Two opposed wedges lock a stool's greased screw spindle by gripping the crests of its 24 mm thread, and one design must serve both ends. They slide in a 19 mm cross bore, 41 mm long and centred on the spindle, whose axis passes 18 mm from the spindle's axis and square to it; the spindle can float 0.15 mm in its nut. An M8 carriage bolt runs along the bore through both, with its 20 mm head on one outer end, a 16 mm washer on the other and a square neck of up to 8.58 mm that must be kept from turning, and it pulls with about 1.9 kN when its wing nut is tightened by hand; 40,000 wedges are needed a year.

The wedge must turn a pull along the bore into a squeeze on the thread, and still have travel left when it grips. At 40,000 a year it is pressed and sintered from steel along its axis, so every feature is open to one end.

- **Body:** 18.85 mm across, 0.15 free in the bore.
- **Scallop:** 12 mm radius to match the crests, centred 18.15 mm from the wedge's axis. The extra 0.15 takes up half of both plays.
- **Length:** 19.6 mm, from 1.5 to 21.1 mm off the spindle's centre plane at full bearing. Two wedges then keep a 3 mm gap, and each stands 0.6 mm out of the bore, so head and washer press on wedges and not on the housing.
- **Hole:** 8.8 mm square, which holds the bolt's neck. The scallop against the spindle keeps the wedge itself from turning.
- **Land:** the scallop runs out in a small flat, which spares the punch a feather edge.

The model, in FreeCAD:

```python
"""Lock wedge. Lies along z in the hub's cross bore; its scallop bears on the crests of the spindle's thread."""

import FreeCAD as App
import Part
from FreeCAD import Vector

BOSS_Y = -18
BOSS_L = 41
LOCK_BORE = 19
SPINDLE_D = 24
CREST_PLAY = 0.15  # the nut's root is cut close, and centres the spindle by its crests
WEDGE_PLAY, WEDGE_IN, WEDGE_OUT, SQUARE = 0.15, 1.5, BOSS_L / 2 + 0.6, 8.8  # takes a DIN 603 M8 neck, 8.58 at most
WEDGE_D, WEDGE_SET = LOCK_BORE - WEDGE_PLAY, (CREST_PLAY + WEDGE_PLAY) / 2  # tightening parts spindle and wedges by their play
WEDGE_LAND, WEDGE_LAND_Z = 0.8, 8.8  # the scallop ends in a land, which spares the punch a feather edge

spindle = Part.makeCylinder(SPINDLE_D / 2, 2 * WEDGE_D, Vector(-WEDGE_D, WEDGE_SET - BOSS_Y, 0), Vector(1, 0, 0))
land = Part.makeBox(
    WEDGE_D, 2 * WEDGE_LAND, 2 * WEDGE_LAND_Z, Vector(-WEDGE_D / 2, WEDGE_D / 2 - WEDGE_LAND, -WEDGE_LAND_Z)
)

wedge = Part.makeCylinder(WEDGE_D / 2, WEDGE_OUT - WEDGE_IN, Vector(0, 0, WEDGE_IN))
square = Part.makeBox(SQUARE, SQUARE, WEDGE_OUT - WEDGE_IN, Vector(-SQUARE / 2, -SQUARE / 2, WEDGE_IN))
wedge = wedge.cut(square).cut(spindle).cut(land).removeSplitter()

result = wedge
Part.show(result)
```
